- Holds a transformer's neutral stem from below and insulates it from the earthed tank cover. It also keeps the stem from turning.
- Heights count down from the cover's underside, where the hole is 28 across.
- A pressboard ring, 50 outside and 28 inside, fills the first 2 mm. The insulator bears on it.
- The upper porcelain's spigot, 26 across, reaches down to 14. It must not take the clamping force.
- Stem: 12 diameter, 250 A, at up to 231 V to earth.
- The stem's collar is 26 across. Its upper 5 mm has two flats 18 apart, and its top bears upward at 27.
- Load: 6 N m on the nut above the cover, which pulls with 2,500 N.
- Room: 75 mm round the stem.
- Oil, up to 90 °C. 300 a year.

The collar pulls up, the cover holds against it, and no metal may join the two. Porcelain takes that squeeze without creeping in hot oil. It is pressed green, glazed and fired.

The body is 50 across, like the pressboard ring, and 30 high. The collar's round part so stays 32 mm below the cover.

A recess in the lower end, 5 deep and 19 wide, takes the collar's flats with 0.5 a side and stops the stem from turning.

In the upper end, a socket of 28 diameter and 14 depth surrounds the spigot, so that porcelain overlaps porcelain just below the steel. Its floor lies 2 mm below the spigot's end. The force therefore goes through the rim into the cover, and not into the spigot.

Between recess and socket remain 11 mm of porcelain. In shear they see 2,500 / (π x 28 x 11) = 2.6 MPa. The lower edge is rounded by 6, the upper by 2.

CAD program (FreeCAD, mm):

```python
"""Neutral inner insulator. Its z points up from the cover's top, which lies 6 above the underside."""

import FreeCAD as App
import Part
from FreeCAD import Vector

COVER_T = 6
NEUTRAL_HOLE = 28  # tank hole of a 1 kV, 250 A bushing
LV_SPIGOT = 20
CUSHION_T = 2
INNER_H = 30
NEUTRAL_INNER_D = 50
NEUTRAL_STEM = (12, -82, 146)
COLLAR_KEY = 5  # two flats on the collar key the stem to the porcelain
COLLAR = {12: (26, 18), 20: (42, 30)}  # outside, across the flats
INNER_END = -COVER_T - CUSHION_T - INNER_H


def key_recess(d, floor):
    """The room in a porcelain for the flats of a stem's collar."""
    outside, flats = COLLAR[d]
    width, length = flats + 1, outside + 4
    collar = Part.makeCylinder(outside / 2 + 1, COLLAR_KEY, Vector(0, 0, floor))
    key = Part.makeBox(width, length, COLLAR_KEY, Vector(-width / 2, -length / 2, floor))
    return collar.common(key)


def round_rim(shape, z, radius):
    """Round the outer edge at height z."""
    rim = [e for e in shape.Edges if abs(e.CenterOfMass.z - z) < 0.001]
    return shape.makeFillet(radius, rim)


d = NEUTRAL_STEM[0]
hole = NEUTRAL_HOLE
outside = NEUTRAL_INNER_D

hole_r, top, floor = d / 2 + 1, INNER_END + INNER_H, -LV_SPIGOT - 2
piece = Part.makeCylinder(outside / 2, INNER_H, Vector(0, 0, INNER_END))
piece = round_rim(piece, INNER_END, 6)
piece = round_rim(piece, top, 2)
piece = piece.cut(Part.makeCylinder(hole / 2, top - floor, Vector(0, 0, floor)))
piece = piece.cut(Part.makeCylinder(hole_r, INNER_H, Vector(0, 0, INNER_END)))
piece = piece.cut(key_recess(d, INNER_END))

result = piece.removeSplitter()
Part.show(result)
```
